This is the centre of a transport platform's walking deck. Origin is the platform's centre, x lengthwise.

It lies on cross beams 100 mm wide at x = 0, ±945 and ±1,430, on the end rails (x = ±1,840 to ±1,900), and along its sides on beams centred at y = ±745. The next deck plates begin at y = ±728. M8 threads wait at y = ±600 on every cross beam, and at x = ±1,862, y = ±250 on the end rails. Two battery hatches, 850 x 1,040 x 12 mm with 12 mm corner radii, lie flush in it at x = ±472.5; angles carry their outer edges and, out to y = ±540, this plate's edge beside them. Crew and tools put 5 kN on any spot. It's wet and salty, nobody may trip or slip, and a crane must be able to lift the plate off. Five a year.

A flush deck round 12 mm hatches fixes the thickness at 12 mm. Away from the hatches, the widest bay between cross beams is 385 mm clear: 5 kN × 385 / 4 over a strip as wide as the span gives 52 MPa, so S355 plate needs no ribs.

It is laser-cut in one piece, 3,790 x 1,454 mm. That leaves 5 mm at each end and 1 mm to the seams. The two openings are 2 mm larger than the hatches all round, with 14 mm corners that keep the joint even.

Fourteen countersunk M8 screws hold it, with no head to trip over. The plate weighs about 350 kg, so it has four M12 threads for lifting eyes at x = ±945, y = ±400. A beam lies under each, and the eyes need threads no longer than the plate is thick. A non-slip coat goes over the paint.

The model, in OpenSCAD:

```openscad
// Middle deck plate.

$fn = 96;

LENGTH = 3800;
LEDGE = [420, 110, 12];
PIVOT_X = 1300;
SEAT_HALF = 355;
BEAM_W = 100;
END_CROSS_X = LENGTH / 2 - LEDGE[0] - BEAM_W / 2;
BAY_X = PIVOT_X - SEAT_HALF;
CROSS_X = [-END_CROSS_X, -BAY_X, 0, BAY_X, END_CROSS_X];
DECK_T = 12;  // the non-slip pattern is left to the coat
DECK_INSET = 5;
DECK_SEAM = 728;
DECK_JOINT = 1;
RAIL_SCREW_IN = 38;
END_RAIL_SCREWS = [-250, 250];
CROSS_SCREWS = [-600, 600];
MIDDLE_LIFTS = [for (x = [-BAY_X, BAY_X], y = [-400, 400]) [x, y]];
DECK_MID_SCREWS = [
    for (x = CROSS_X, y = CROSS_SCREWS) [x, y],
    for (s = [-1, 1], y = END_RAIL_SCREWS) [s * (LENGTH / 2 - RAIL_SCREW_IN), y]
];
HATCH = [850, 1040, DECK_T];
HATCH_X = [-BAY_X / 2, BAY_X / 2];
HATCH_JOINT = 2;
CLEAR = 9;      // M8
SINK_D = 18.4;  // M8
eps = 0.01;

module holes(points, d, depth) {
    for (p = points)
        translate([p[0], p[1], -eps])
            cylinder(d = d, h = depth + 2 * eps);
}

module sunk_holes(points, top) {
    sink = (SINK_D - CLEAR) / 2;  // 90 degree countersink

    holes(points, CLEAR, top);
    for (p = points)
        translate([p[0], p[1], top - sink])
            cylinder(r1 = CLEAR / 2, r2 = SINK_D / 2 + eps, h = sink + eps);
}

module rounded_rectangle(x, y, r) {
    offset(r = r)
        square([x - 2 * r, y - 2 * r], center = true);
}

difference() {
    translate([0, 0, DECK_T / 2])
        cube([LENGTH - 2 * DECK_INSET, 2 * (DECK_SEAM - DECK_JOINT), DECK_T], center = true);

    for (x = HATCH_X)
        translate([x, 0, -eps])
            linear_extrude(DECK_T + 2 * eps)
                rounded_rectangle(HATCH[0] + 2 * HATCH_JOINT, HATCH[1] + 2 * HATCH_JOINT, DECK_T + HATCH_JOINT);

    holes(MIDDLE_LIFTS, 12, DECK_T);
    sunk_holes(DECK_MID_SCREWS, DECK_T);
}
```
